Four of these radial supports sit under the lid of a UV-C tower, 90° apart, and carry a lamp column's moment from the centre to the drum's wall. Measure outward from the centre and down from the lid's underside.

- A doubler of 75 mm radius and 4 mm thickness lies under the lid's centre.
- A connector block, 90 × 56 mm, hangs at the centre from 30 to 56 mm down.
- The drum's inner ring has a 281.2 mm radius and its top lies level with the lid's underside.
- Column moment: up to 80 N·m, in any direction.
- Off the drum, the 14.5 kg lid and column stand on these supports, with the connector clear of the bench.
- On refitting, they must centre the lid before guide pins meet, 20.5 mm above the seat.
- Lamp leads pass close by. 600 a year.

Each support is beam, foot and guide in one flat piece, laser-cut from 4 mm stainless 304. Tumbling takes off edges that could cut a lead or scratch a bench.

The beam is 28 mm deep, which clears the connector by 2 mm. Two opposite ribs share 80 N·m. At the doubler's edge each sees about 29 N·m, and 29,000 / (4 × 24² / 6) = 75 MPa on the 24 mm left there, with no help from the lid. The top is stepped 4 mm to pass under the doubler.

Near its end the rib drops to a 24 mm long foot, 60 mm down, so the connector hangs 4 mm off the bench. The outer end leaves 0.5 mm to the ring. It tapers 12 mm inward from 36 mm down, so its full width is already in the ring when the pins meet.

The part in CadQuery (millimetres):

```python
"""Deck rib. Carries the column out to the drum's wall. The lifted mast stands on its foot, whose taper centres the lid in the flange ring before the dock's pins meet."""

import cadquery as cq

BASE_D = 610
PLATE_T = 4
WALL = 1.5
RIM_GAP = 0.8
FLANGE_W = 20
SKIRT_R = BASE_D / 2 - WALL - RIM_GAP
SKIRT_IN = SKIRT_R - WALL
DOUBLER_D = 150  # under the deck, where the column stands
RIB_H = 28
RIB_LEAD_IN = 12
RIB_PLAY = 0.5
RIB_FOOT_H, RIB_FOOT_L = 60, 24  # each ends in a foot, which keeps leads and mast plug off the floor
RIB_R = SKIRT_IN - FLANGE_W - RIB_PLAY

step, toe = DOUBLER_D / 2 + PLATE_T, RIB_R - RIB_LEAD_IN
heel = toe - RIB_FOOT_L

result = (
    cq.Workplane("XY")
    .polyline([
        (0, -PLATE_T),
        (0, -RIB_H),
        (heel - RIB_LEAD_IN, -RIB_H),
        (heel, -RIB_FOOT_H),
        (toe, -RIB_FOOT_H),
        (RIB_R, 2 * RIB_LEAD_IN - RIB_FOOT_H),
        (RIB_R, 0),
        (step + PLATE_T, 0),
        (step, -PLATE_T),
    ])
    .close()
    .extrude(PLATE_T)
)
```
